Each side clamp of a conveyor hangs on the beam beside its belt, and this piece joins the two. There are two clamps per station, so 100 a year.

Take the beam's side face, or the end of the spacers, 14 mm across, that one clamp has there, as y = 0 and the line of its 8 mm slot as z = 0. The slot runs along x and takes M6 nuts anywhere. The clamp's base plate lies with its top at z = -11. Three M5 screws come up through it at x = -80, 0 and 80, 7.5 mm from the beam, and stand 10 mm out of it.

The clamp's jaw carrier is 200 mm wide and comes within 22 mm of the beam. The jaw itself passes over your part at z = 15, and 0.5 mm under the conveyor's side guide, which can be raised. The M6 screws must be reachable with all this in place, and the clamp's height must adjust by 2 mm up or down.

The jaw pushes with up to 240 N, 26 mm above the slot's line.

The jaw's push tries to tear the clamp off the beam and tip it, so I want a stiff bar with a flat back. It is milled from 6061-T6, 268 x 25 x 15 mm.

The bar stands on the base plate and reaches up to z = 14, just under the passing jaw. Its 15 mm of thickness leaves 7 mm to the jaw carrier. Three M5 threads, 11 mm deep, run up from the lower edge in the middle of that thickness.

The M6 screws sit at x = ±122, outside the 200 mm carrier, where a key gets straight at them. Their holes are upright slots, 14 x 6.6 mm, in the middle of the bar's height. The clamp can rise by 2.5 mm and sink by 5.5 mm. Before it rises by more than 0.5 mm, the side guide must be raised by as much as the clamp, or the jaw runs into it.

Pushed at 240 N, the bar tips at worst about the spacers' lower rims, 7 mm below the screws. That pulls each with 240 × 33 / 7 / 2 = 566 N, little for an M6. Between the screws the bar bends at about 9 MPa.

The part in build123d (millimetres):

```python
"""Clamp bar. Here z = 0 lies 20 mm below the line of the beam's slot; y = 0 is the bar's back, as in the brief."""

import functools
from build123d import *

ADD = Mode.ADD
CUT = Mode.SUBTRACT
CENTRE, HERE = [(0, 0)], Location()
WAYS = {"x": (1, 0, 0), "y": (0, 1, 0), "z": (0, 0, 1), "-x": (-1, 0, 0), "-y": (0, -1, 0), "-z": (0, 0, -1)}


def spots(at, level, axis="z"):
    """Places whose z points along the axis, at that level on it; at gives the two other coordinates in the order x, y, z."""
    k = "xyz".index(axis[-1])
    return [Location(Plane((*p[:k], level, *p[k:]), WAYS["y" if k == 0 else "x"], WAYS[axis])) for p in at]


def spot(level, axis="z", at=(0, 0)):
    return spots([at], level, axis)[0]


def span(size, middle=0):
    return tuple(sorted(size)) if isinstance(size, tuple) else (middle - size / 2, middle + size / 2)


def grid(us, vs):
    return [(u, v) for u in us for v in vs]


PITCH = {2: 0.4, 2.5: 0.45, 3: 0.5, 4: 0.7, 5: 0.8, 6: 1, 8: 1.25, 10: 1.5, 12: 1.75}
CLEAR = {2: 2.4, 2.5: 2.9, 3: 3.4, 4: 4.5, 5: 5.5, 6: 6.6, 8: 9, 10: 11}
DRILL_POINT = 0.3  # of the diameter, at 118 degrees
CELL = 40
CLAMP_BASE_Z = (-1, 9)
CLAMP_BAR = (268, 15, 34)
CLAMP_BOLTS = grid(span(244), [CELL / 2])
BAR_SCREWS = grid((-80, 0, 80), [-CLAMP_BAR[1] / 2])


def outline(corners):
    """A sketch through (u, v) or (u, v, r): r rounds that corner, a negative r chamfers it."""
    with BuildSketch() as sketch:
        with BuildLine():
            Polyline(*(c[:2] for c in corners), close=True)
        make_face()
        for size in sorted({c[2] for c in corners if len(c) > 2 and c[2]}):
            tips = [sketch.vertices().sort_by_distance((*c[:2], 0))[0] for c in corners if c[2:] == (size,)]
            fillet(tips, size) if size > 0 else chamfer(tips, -size)
    return sketch.sketch


def prism(corners, levels, axis="z", mode=ADD, on=HERE):
    """An outline, extruded along the axis."""
    low, high = span(levels)
    base = on * (spot(high, "-y") if axis == "y" else spot(low, axis))
    extrude(base * outline(corners), high - low, dir=Plane(base).z_dir, mode=mode)


def pad(u, v, levels, radius, axis="z", mode=ADD, on=HERE):
    """A rectangle with rounded corners, extruded along the axis."""
    (u0, u1), (v0, v1) = span(u), span(v)
    prism([(u0, v0, radius), (u1, v0, radius), (u1, v1, radius), (u0, v1, radius)], levels, axis, mode, on)


def slots(length, width, levels, at=CENTRE, axis="z", angle=0, mode=CUT):
    low, high = span(levels)
    with BuildSketch(*spots(at, low, axis)) as sketch:
        SlotOverall(length, width, rotation=angle)
    extrude(sketch.sketch, high - low, dir=WAYS[axis], mode=mode)


def turned(*corners, mode=ADD, on=HERE):
    """A profile of (diameter, z), revolved; a third number rounds or chamfers that corner."""
    revolve(on * (Plane.XZ * outline([(c[0] / 2, *c[1:]) for c in corners])), on.z_axis, mode=mode)


@functools.cache
def blind_hole(d, depth, pilot, beyond):
    with BuildPart() as hole:
        turned((0, 0), (d, 0), (d, -depth), (pilot, -depth), (pilot, -depth - beyond), (0, -depth - beyond - DRILL_POINT * pilot))
    return hole.part


def tapped(m, depth, at, level, axis="z", on=HERE):
    """Blind threads in the face that looks along the axis, drilled three pitches deeper."""
    add([on * p * blind_hole(m, depth, round(m - PITCH[m] + 0.001, 2 if m < 3 else 1), 3 * PITCH[m]) for p in spots(at, level, axis)], mode=CUT)


length, t, top = CLAMP_BAR
with BuildPart() as bar:
    pad(length, (CLAMP_BASE_Z[1], top), (-t, 0), -1, "y")
    slots(14, CLEAR[6], (-t, 0), [(x, z + 1.5) for x, z in CLAMP_BOLTS], "y", 90)
    tapped(5, 11, BAR_SCREWS, CLAMP_BASE_Z[1], "-z")

result = bar.part
```
